In each digit of a prosthetic hand, a worm walks round a fixed toothed piece and so bends the knuckle by 90°. Design that piece; 125 are needed a year.

Take the knuckle's pivot as datum. The worm's axis is 9.95 mm from it: behind the pivot when the digit is straight, above it when closed. The worm is hardened steel, right-hand, single-start, with 2.2 mm pitch, 25° flanks, an 8.7 mm crest and a 5.9 mm root diameter. One full circle must equal 17 worm turns. The worm's thread is cut 0.05 mm thinner than nominal, and the worm floats 0.08 mm endways between its bushes. Its journals and the pivot pin run with 0.025 mm of play. The fingertip is up to 80 mm from the pivot.

The piece sits in a 5.1 mm slot of the digit's base. It is held by the 3 mm pivot pin and a 2 mm pin 4.9 mm below. The digit's tube sweeps past in front, so nothing may stand more than 3 mm ahead of the pivot. A stalled motor puts 0.98 N m on it. It runs in grease, and free play should be hard to feel at the fingertip.

Against hardened steel in grease, phosphor bronze runs well and spares the worm. The stall puts 0.98 N m / 5.95 mm = 165 N on the teeth.

Straight gaps would touch the worm at a point. These gaps are hollow and follow the worm's thread with 0.02 mm to spare, so contact spreads along lines. The blank is turned, then the gaps are hobbed, in one holding with the bore. The hob is shaped like the worm, but 9 mm over its crest; it makes 17 turns to the blank's one, and is withdrawn at the ends of the toothed arc. A disc cutter fed into a standing blank would leave metal where the worm rolls through.

Free play sets the gaps' width. With gaps 0.05 mm wider than the nominal thread, gaps and thread would give 0.05 mm each, the worm's float 0.08 mm and the pivot pin 0.025 mm; the journals let the worm back off the 25° flanks, for 0.025 x tan 25° = 0.01 mm more. The fingertip would move 0.215 / 5.95 x 80 = 2.9 mm, which is easily felt. So the gaps are 0.03 mm narrower than the nominal thread, which leaves 0.02 mm beside the worm's thinner one. By itself that brings the fingertip to 0.135 / 5.95 x 80 = 1.8 mm, which is still too much. The worm's designer is therefore asked to make it 0.06 mm longer between its bushes, and the pivot pin's designer to make that 0.015 mm thicker; with both, 0.06 / 5.95 x 80 = 0.8 mm is left.

The worm covers only a quarter circle, so there are seven gaps at a 17-tooth spacing, which run 18.5° past each end of the stroke. The outside radius is 6.85 mm, 0.15 mm clear of the worm's root. The teeth come out about 1.72 mm thick at the root and 1.4 mm high. Over the 5 mm width, a tooth loaded at its tip sees 6 x 165 x 1.4 / (5 x 1.72²) = 94 MPa.

A flat 2.9 mm ahead of the pivot lets the tube pass. The cut beside it removes a part tooth that would be left there. At one face it leaves a sliver 0.07 mm thick and 0.1 mm high, which is deburred, so that it can't break off into the grease.

The part in CadQuery (millimetres):

```python
"""Wheel sector. Its gaps are hollow, so that they wrap the worm and touch it along lines. It has teeth only where the worm runs."""

import math
import cadquery as cq

MODULE = 0.7
BACKLASH = -0.03  # the gaps' width over the nominal thread's; the worm's own thread is 0.05 thinner, so 0.02 is left between them
WORM_PRESSURE, WHEEL_SHIFT, TIP_ROOM = 25, 0.5, 0.15  # steep flanks and a profile shift make the bronze teeth short and thick
WHEEL_TEETH, WHEEL_W, WHEEL_R, WHEEL_FLAT, WHEEL_GAPS, GAPS_AT = 17, 5, 6.85, 2.9, 7, 135
WORM_PD = 8
WORM_LEAD = math.pi * MODULE
WORM_X = -(WORM_PD + MODULE * WHEEL_TEETH) / 2
WORM_DATUM = WORM_PD / 2 - WHEEL_SHIFT * MODULE  # the radius at which thread and groove are equally wide
WORM_CREST = WORM_DATUM + MODULE
PIVOT_D = 3
SECTOR_PIN = (0, -4.9)
SECTOR_PIN_D = 2


def polar(r, angle):
    return r * math.cos(math.radians(angle)), r * math.sin(math.radians(angle))


def thread_half(r):
    """Half the width of the worm's thread at radius r, without backlash."""
    return WORM_LEAD / 4 - (r - WORM_DATUM) * math.tan(math.radians(WORM_PRESSURE))


def tooth_gap(y):
    """The room that the worm's thread sweeps out of the wheel as the two roll together, y from the wheel's middle plane; it lies on +x."""
    pitch, hob = MODULE * WHEEL_TEETH / 2, WORM_CREST + TIP_ROOM
    root, flanks = -WORM_X - math.sqrt(hob**2 - y**2), ([], [])
    for share in (0, 0.04, 0.12, 0.25, 0.45, 0.7, 1):
        r, swept = root + share * (WHEEL_R + 0.25 - root), []
        for k in range(-40, 41):
            turn = math.acos(root / r) * k / 40
            out = -WORM_X - r * math.cos(turn)
            middle = r * math.sin(turn) - WORM_LEAD * math.atan2(y, out) / (2 * math.pi)
            half = thread_half(math.hypot(out, y)) + BACKLASH / 2
            swept += [math.degrees(turn - (middle + way * half) / pitch) for way in (1, -1)]
        for flank_points, angle in zip(flanks, (min(swept), max(swept))):
            flank_points.append(polar(r, -angle))
    low, high = flanks
    return (
        cq.Workplane("XZ", origin=(0, y, 0))
        .spline(low)
        .lineTo(*high[-1])
        .spline(high[::-1])
        .close()
        .val()
    )


GAP_ANGLES = [GAPS_AT + (k - WHEEL_GAPS // 2) * 360 / WHEEL_TEETH for k in range(WHEEL_GAPS)]

gap = cq.Workplane(obj=cq.Solid.makeLoft([tooth_gap((WHEEL_W / 2 + 0.1) * k / 3) for k in range(-3, 4)]))

wheel = cq.Workplane("XZ").circle(WHEEL_R).extrude(WHEEL_W / 2, both=True)
for angle in GAP_ANGLES:
    wheel = wheel.cut(gap.rotate((0, 0, 0), (0, 1, 0), -angle))

# no part of a tooth is left beside the flat
beside_flat = (
    cq.Workplane("XY")
    .moveTo(-WORM_X, 0)
    .circle(WORM_CREST + TIP_ROOM + 0.03)
    .extrude(-4)
    .rotate((0, 0, 0), (0, 1, 0), -GAP_ANGLES[0])
)
wheel = wheel.cut(beside_flat)

# the tube passes here
tube_room = (
    cq.Workplane("XZ")
    .moveTo((WHEEL_FLAT + 8) / 2, 0)
    .rect(8 - WHEEL_FLAT, 16)
    .extrude(WHEEL_W, both=True)
)
wheel = wheel.cut(tube_room)

for at, d in (((0, 0), PIVOT_D), (SECTOR_PIN, SECTOR_PIN_D)):
    wheel = wheel.cut(cq.Workplane("XZ").moveTo(*at).circle(d / 2).extrude(WHEEL_W, both=True))

result = wheel
```
